- Guides two cables to the heater of a 3D printer's sliding bed, and keeps the pull of their moving loop off the heater.
- Datum: middle of the carriage plate's top; x right, y back, z up.
- Fixing: two M3 threads in the plate at x 190, y −70 and −50.
- Cables: a 6 mm mains cord and a 3 mm sensor lead. Both come from a rolling loop behind, heading forward at x 222.
- They enter the heater at x 190, z 27, heading left: the cord at y −108, the lead at y −118.
- The bed plate's edge is at x 210 and its underside at z 32. It reaches 100 °C.
- Room to the right: up to x 245, where a brace passes.
- Motion: 400 mm stroke at up to 100 mm/s, for long prints.
- Quantity: one a year.

Both cables must be gripped where the loop ends, then turned left to the heater without strain. A narrow open box beside the bed does this, printed in PETG on its floor.

It is 20 mm wide, 140 mm long and 32 mm high, with 2.5 mm walls, and starts 2 mm outside the bed's edge. The rear wall has two flatted holes for snap-in cord grips, one above the other at z 12 and 25.5, so the loop's pull ends there.

A rib leaves a lane 7.5 mm wide along the outer wall, which leads the cables forward one above the other. Past the rib, a 42 mm gap in the inner wall lets them turn to the heater. The top is open, so cables can be laid in.

A 4 mm foot reaches under the bed to the two screws. The rim ends level with the hot plate's underside, so its temperature has to be measured: PETG softens well below 100 °C.

The part in CadQuery (millimetres):

```python
"""Cable trough."""

import cadquery as cq

CLEAR = {2: 2.4, 3: 3.4, 4: 4.5, 5: 5.5, 6: 6.6, 8: 9, 10: 10.6}  # clearance holes
LOOM_D, CORD_D, MAINS_D, THIN_D = 10, 8, 6, 3
BUSHES = {THIN_D: (7.9, 7), MAINS_D: (12.7, 11.4), CORD_D: (15.9, 14), LOOM_D: (19, 16.8)}  # strain-relief bushes by their cord: the hole, and across its flats
TROUGH_HOLES, TROUGH_X, TROUGH_Y = [(190, -70), (190, -50)], (212, 232), (-130, 10)
TROUGH_MID, TROUGH_RIB = sum(TROUGH_X) / 2, (-80, -25)
TROUGH_WAYS = {MAINS_D: 12, THIN_D: 25.5}  # heights of the heater's cord and the thermistor's lead
WALL = 2.5


def about(size, middle=0):
    return middle - size / 2, middle + size / 2


def block(x, y, z):
    """A box between limits."""
    return cq.Workplane("XY", origin=(x[0], y[0], z[0])).box(x[1] - x[0], y[1] - y[0], z[1] - z[0], centered=False)


def flatted(centre, d, flats, depth):
    """A round with two flats, which lie across x; it runs from its centre towards -y."""
    plane = cq.Workplane("XZ", origin=centre)
    return plane.circle(d / 2).extrude(depth).intersect(plane.rect(flats, d + 2).extrude(depth))


def make_cable_trough():
    """Leads the heater's sheathed cables along the bed's right edge; the origin is on the middle of the carriage's top."""
    floor, high, wall, rib = 4, 32, WALL, 2
    plate = block((TROUGH_HOLES[0][0] - 8, TROUGH_X[1]), (TROUGH_HOLES[0][1] - 10, TROUGH_HOLES[1][1] + 10), (0, floor))
    cavity = block((TROUGH_X[0] + wall, TROUGH_X[1] - wall), (TROUGH_Y[0] + wall, TROUGH_Y[1] - wall), (floor, high))
    p = (
        block(TROUGH_X, TROUGH_Y, (0, high)).edges("|Z").fillet(3)
        .union(plate)
        .cut(cavity.edges("|Z").fillet(0.4))
        .union(block((TROUGH_MID - rib, TROUGH_MID), TROUGH_RIB, (floor, high)))
        .union(block((TROUGH_X[0], TROUGH_MID), (TROUGH_RIB[1] - rib, TROUGH_RIB[1]), (floor, high)))
    )
    for cord, z in TROUGH_WAYS.items():
        p = p.cut(flatted((TROUGH_MID, TROUGH_Y[1], z), *BUSHES[cord], wall))
    p = p.cut(block(about(6, TROUGH_X[0]), (TROUGH_Y[0] + 3, TROUGH_Y[0] + 45), (10, high)))
    return p.cut(cq.Workplane("XY").pushPoints(TROUGH_HOLES).circle(CLEAR[3] / 2).extrude(floor))


result = make_cable_trough()
```
